- A survey drone needs a vertical tail that steadies it and carries the rudder and its servo.
- Datum: axis of the fin's 8 mm tube at the root, the foot of the fin, which sits about 20 mm deep in the tail cone. x runs aft, z up.
- Tube: rises to z 150 and is fitted from the side.
- Tail rod sleeve: 8 mm, along x at z 8, ending at x -34. The fin must clear it.
- Rudder: hinge line at x 86, from z 22 to 219, travel 25 degrees each way. Hinges at z 51, 118 and 187, each 4 mm wide.
- Servo: 29 x 28 x 13 mm, 41 mm long over its lugs, with a 15 mm arm, driving a horn at z 85. Its lead comes up beside the tube.
- Side load: 8 N, centred about 110 mm up.
- Height at most 300 mm above the root.
- Outdoors; 1,000 a year.

At 8 N the root sees 0.9 N m. The 8 x 6 mm tube takes that at 0.9 / 34 mm³ = 26 MPa, so the fin itself can be moulded bead foam.

It stands 255 mm tall, with a symmetrical section because it must work equally to both sides. The root swells to 30 mm thick and 218 mm long to blend into the cone, then settles at about 20 mm.

Everything is let in from the faces. The tube's channel and the servo's pocket open to the right; the hinge slots open to the left, where the rudder hinges near the skin. The fin lies flat in a two-part mould, and no slide is needed. A narrow channel beside the tube brings up the servo's lead.

The front of the root is stepped up to z 15 as far back as x -28, which clears the tail rod's sleeve and leaves 162 of the 218 mm at the foot. The rudder's bay leaves about 1 mm at each end.

The model, in build123d:

```python
"""Fin. It lies flat: y runs up it, z points to the aircraft's left, and the brief's datum is at x 990, y 112, z 0."""

import math
from bisect import bisect
from functools import cache
from build123d import *

DRAFT = 1
EDGE = 3.4  # trailing edges, the thinnest that the foam fills
WING_FOIL = [(0, 0.3, 0.3), (0.0125, 0.47, 0.15), (0.05, 0.68, 0.04), (0.1, 0.82, 0.005), (0.17, 0.94, 0), (0.3, 1, 0), (0.45, 0.94, 0),
             (0.6, 0.77, 0), (0.8, 0.42, 0), (1, 0, 0)]  # flat underside
TAIL_FOIL = [(c, t, -t) for c, t in ((0, 0), (0.0125, 0.16), (0.05, 0.3), (0.1, 0.39), (0.17, 0.46), (0.3, 0.5), (0.45, 0.47), (0.6, 0.38), (0.8, 0.21), (1, 0))]
FIN = [(112, 915, 1115, 0, 21, 0), (172, 932, 1112, 0, 19.5, 0), (268, 958, 1107, 0, 16.5, 0), (338, 977, 1104, 0, 14, 0), (354, 986, 1103, 0, 12, 0),
       (363, 1000, 1102, 0, 9, 0), (367, 1022, 1102, 0, 6, 0)]
BLENDED_FIN = [(FIN[0][0], 906, 1124, 0, 30, 0), (125, 909, 1120, 0, 28, 0), (137, 917, 1115, 0, 23, 0), (150, 925, 1113, 0, 20.3, 0), *FIN[1:]]
GLUE = 0.1
TAIL_TUBE = 8
FIN_SPAR_X, FIN_SPAR_Z, FIN_STEP = 990, (80, 262), (962, 127)
RUDDER = ((1076, 134), (1076, 331), 197, (163, 230, 299))
HINGE_SINK, HINGE_GAP, END_GAP, BEVEL = 1.3, 0.5, 1, 27
HINGE_LEAF = (14, 2, 1)  # length, half width, half thickness
HORN_HOLE = (8, -21.3)
HORN_PLATE_X = (2.5, 20)
HORN_PLATE_Z = (0.4, 2)
SERVO_X, SERVO_Y, SERVO_HALF, SERVO_LUGS, SERVO_ARM = (-22, 7), (3, 31), 6.5, (-28, 13, 8, 10), 15
PUSHROD = 54
PUSHROD_D = 1.6


def block(x0, x1, y0, y1, z0, z1):
    return Solid.make_box(abs(x1 - x0), abs(y1 - y0), abs(z1 - z0), Plane((min(x0, x1), min(y0, y1), min(z0, z1))))


def rod(a, b, d, end_d=None):
    """A cylinder or a cone from a to b."""
    run = Vector(b) - Vector(a)
    on = Plane(a, z_dir=run)
    return Solid.make_cone(d / 2, end_d / 2, run.length, on) if end_d else Solid.make_cylinder(d / 2, run.length, on)


def outline(corners, radius=0):
    """A flat face through corners (u, v), or (u, v, a radius of its own)."""
    edges, ends = [], []
    for before, here, after in zip([corners[-1], *corners], corners, [*corners[1:], corners[0]]):
        r, p = here[2] if len(here) > 2 else radius, Vector(*here[:2])
        a, b = (Vector(*before[:2]) - p).normalized(), (Vector(*after[:2]) - p).normalized()
        half = math.radians(a.get_angle(b)) / 2
        ends.append((p + a * (r / math.tan(half)), p + b * (r / math.tan(half))))
        edges.append(Edge.make_three_point_arc(ends[-1][0], p + (a + b).normalized() * (r / math.sin(half) - r), ends[-1][1]) if r else None)
    lines = [Edge.make_line(p[1], q[0]) if (p[1] - q[0]).length > 1e-4 else None for p, q in zip(ends, [*ends[1:], ends[0]])]
    face = Face(Wire([e for pair in zip(edges, lines) for e in pair if e]))
    return face if face.normal_at().Z > 0 else -face


def oblong(u0, u1, v0, v1, radius=0):
    return outline([(u0, v0), (u1, v0), (u1, v1), (u0, v1)], radius)


def prism(face, axis, a, b, draft=0):
    """A face of (x, y), (x, z) or (y, z) drawn along "z", "y" or "x" from a to b. It narrows toward b by the draft."""
    on, way = {"z": (Plane.XY.offset(a), (0, 0, 1)), "y": (Plane.XZ.offset(-a), (0, 1, 0)), "x": (Plane.YZ.offset(a), (1, 0, 0))}[axis]
    face, run = on * face, Vector(way) * (b - a)
    if not draft:
        return Solid.extrude(face, run)
    face = face if face.normal_at().dot(run) > 0 else -face
    if draft > 0:
        return Solid.extrude_taper(face, run, draft)
    wide = Face(face.outer_wire().offset_2d(run.length * math.tan(math.radians(-draft)), kind=Kind.INTERSECTION)).translate(run)
    return Solid.extrude_taper(wide if wide.normal_at().dot(run) < 0 else -wide, -run, -draft)


def both_ways(face, axis, half, draft=DRAFT):
    """A face drawn to both sides of a parting plane."""
    return [prism(face, axis, 0, side * half, draft) for side in (1, -1)]


def row_at(rows, place):
    """The row at any place, on curves that pass through the given rows and never overshoot them."""
    steps = [b[0] - a[0] for a, b in zip(rows, rows[1:])]
    rates = [[(v - u) / h for u, v in zip(a, b)] for a, b, h in zip(rows, rows[1:], steps)]
    slopes = [rates[0], *([3 * (g + h) / ((2 * h + g) / p + (h + 2 * g) / q) if p * q > 0 else 0 for p, q in zip(a, b)]
                          for a, b, g, h in zip(rates, rates[1:], steps, steps[1:])), rates[-1]]
    k = min(max(bisect([r[0] for r in rows], place) - 1, 0), len(steps) - 1)
    t, h = (place - rows[k][0]) / steps[k], steps[k]
    return [(1 + 2 * t) * (1 - t) ** 2 * a + t * (1 - t) ** 2 * h * p + t * t * (3 - 2 * t) * b + t * t * (t - 1) * h * q
            for a, b, p, q in zip(rows[k], rows[k + 1], slopes[k], slopes[k + 1])]


def spread(a, b, count, crowd=1.0):
    """Places from a to b, which crowd toward b."""
    return [b - (b - a) * (1 - k / (count - 1)) ** crowd for k in range(count)]


def foil_points(foil, row, kind=None):
    """(x, z) round an aerofoil: forward along its underside, then aft over its back."""
    _, lead, trail, base, thick, curl = row
    blunt = (1, 0) if (kind or foil) is WING_FOIL else (0.5, -0.5)
    sides = [[(lead + c * (trail - lead), base + thick * z[k] + (EDGE * blunt[k] + curl) * c ** 3 + (EDGE * blunt[k]) * 0.6 * c * c * (1 - c)) for c, *z in foil] for k in (1, 0)]
    return sides[0][:0:-1] + sides[1]


def foil_curve(foil, points):
    runs = [math.sqrt(c) for c, _, _ in foil]
    return Edge.make_spline(points, parameters=[1 - s for s in runs[:0:-1]] + [1 + s for s in runs])


def foil_wire(foil, points):
    return Wire([foil_curve(foil, points), Edge.make_line(points[-1], points[0])])


def foil_top(foil, rows, x, y):
    """The height of a flying surface's back."""
    return row_at(foil_points(foil, row_at(rows, y))[len(foil) - 1:], x)[1]


def flying_surface(foil, rows, places):
    return Solid.make_loft([Plane.XZ.offset(-y) * foil_wire(foil, foil_points(foil, row_at(rows, y))) for y in places])


FIN_PLACES = [*spread(FIN[0][0], FIN[1][0], 6)[:-1], *spread(FIN[1][0], FIN[-1][0], 18, 2)]


@cache
def fin_skin():
    """The fin lies flat: y runs up it, z points to the aircraft's left."""
    return flying_surface(TAIL_FOIL, BLENDED_FIN, FIN_PLACES)


class Control:
    """A hinged surface on the right wing, the right tailplane or the flat fin. Its frame stands on the hinge line at the horn:
    x aft, y along the hinge, z toward the hinged skin. The servo's case lies on the side `hand` of the horn."""

    def __init__(self, foil, rows, sizes, hand):
        *ends, horn, hinges = sizes
        a, b = (Vector(x, y, foil_top(foil, rows, x, y) - HINGE_SINK) for x, y in ends)
        axis, at = (b - a).normalized(), a + (b - a) * ((horn - a.Y) / (b.Y - a.Y))
        aft = axis.cross(Vector(0, 0, 1)).normalized()
        self.plane, self.hand = Plane(at, x_dir=aft, z_dir=aft.cross(axis)), hand
        self.ends, self.hinges = [(p - at).dot(axis) for p in (a, b)], [(y - horn) / axis.Y for y in hinges]
        self.slope = math.degrees(math.atan((foil_top(foil, rows, at.X, horn) - foil_top(foil, rows, at.X + 20, horn)) / 20))
        self.tilt = Rot(0, self.slope, 0)
        self.hole = (self.tilt * Pos(HORN_HOLE[0], 0, HORN_HOLE[1])).position
        self.servo = self.hole + Vector(-PUSHROD, 0, SERVO_ARM)

    def placed(self, shapes):
        return [self.plane * s for s in shapes]

    def hinge_slots(self):
        length, half, thick = HINGE_LEAF
        slot = prism(outline([(-length - GLUE, -thick), (-3, -thick), (-2, -2.2), (2, -2.2), (3, -thick), (length + GLUE, -thick), (length + GLUE, 6), (-length - GLUE, 6)]),
                     "y", -half - GLUE / 2, half + GLUE / 2)
        return self.placed([Pos(0, y, 0) * self.tilt * slot for y in self.hinges])

    def cove(self):
        """The room that the surface takes out of the fixed part."""
        return self.plane * block(-HINGE_GAP, 90, self.ends[0] - END_GAP - 0.2, self.ends[1] + END_GAP, -40, 20)

    def servo_pocket(self):
        """Open to the horn's side: case, lugs, the arm's swing, and a notch for the horn."""
        x, z, top, h = self.servo.X, self.servo.Z, self.servo.Z + SERVO_HALF, self.hand
        return self.placed([block(x + SERVO_X[0] - GLUE, x + SERVO_X[1] + GLUE, h * (SERVO_Y[0] - GLUE), h * (SERVO_Y[1] + GLUE), top, -40),
                            block(x + SERVO_LUGS[0] - GLUE, x + SERVO_LUGS[1] + GLUE, h * (SERVO_LUGS[2] - GLUE), h * (SERVO_LUGS[3] + GLUE), top, -40),
                            block(x - 12, x + 12, -h * 4.5, h * SERVO_Y[0], z + 5, -40), block(-8, 1, -2, 2, -5, -40)])

    def blank(self):
        """Holds the moving surface, with the bevel that lets it swing."""
        heel = HINGE_SINK - 3.4
        return self.plane * prism(outline([(HINGE_GAP, 20), (HINGE_GAP, heel), (HINGE_GAP + 30 * math.tan(math.radians(BEVEL)), heel - 30), (90, heel - 30), (90, 20)]), "y", *self.ends)

    def horn_seat(self, half):
        return self.placed([self.tilt * block(-2, HORN_PLATE_X[1] + GLUE, -half - GLUE, half + GLUE, HORN_PLATE_Z[0], 6),
                            self.tilt * block(-6, HORN_PLATE_X[1] - 1.9, -1.05, 1.05, 1, -30)])


rudder = Control(TAIL_FOIL, FIN, RUDDER, -1)


def horn(half):
    """The blade goes through the surface, and the plate is glued on its hinged skin."""
    with BuildPart() as part:
        add(both_ways(oblong(*HORN_PLATE_X, *HORN_PLATE_Z), "y", half, 0.6))
        root = HORN_PLATE_Z[0] + 0.5
        add(prism(outline([(4.5, root), (HORN_PLATE_X[1] - 2, root), (11.2, -24.5, 3), (4.5, -24.5, 3)]), "y", -1, 1))
        add(rod((HORN_HOLE[0], -2, HORN_HOLE[1]), (HORN_HOLE[0], 2, HORN_HOLE[1]), PUSHROD_D + 0.2), mode=Mode.SUBTRACT)
    return part.part


def spar_groove(x, z, d, y0, y1):
    """A round-bottomed channel, open to the underside."""
    r = (d + GLUE) / 2
    return prism(outline([(x - r, z - 40), (x + r, z - 40), (x + r, z + r, r), (x - r, z + r, r)]), "y", y0, y1)


FIN_LEAD_X = FIN_SPAR_X + 11


def fin_pockets():
    return [spar_groove(FIN_SPAR_X, 0, TAIL_TUBE, FIN[0][0] - 1, FIN_SPAR_Z[1] + GLUE), *rudder.servo_pocket(), block(FIN_LEAD_X - 3, FIN_LEAD_X + 6, FIN[0][0] - 1, 176, -30, 0)]


@cache
def fin_root():
    """The fin's blank, stepped to clear the upper tail rod."""
    return fin_skin() - block(890, FIN_STEP[0], 100, FIN_STEP[1], -20, 20)


with BuildPart() as part:
    add(fin_root())
    add(fin_pockets(), mode=Mode.SUBTRACT)
    add(rudder.cove(), mode=Mode.SUBTRACT)
    add(rudder.hinge_slots(), mode=Mode.SUBTRACT)

result = part.part
```
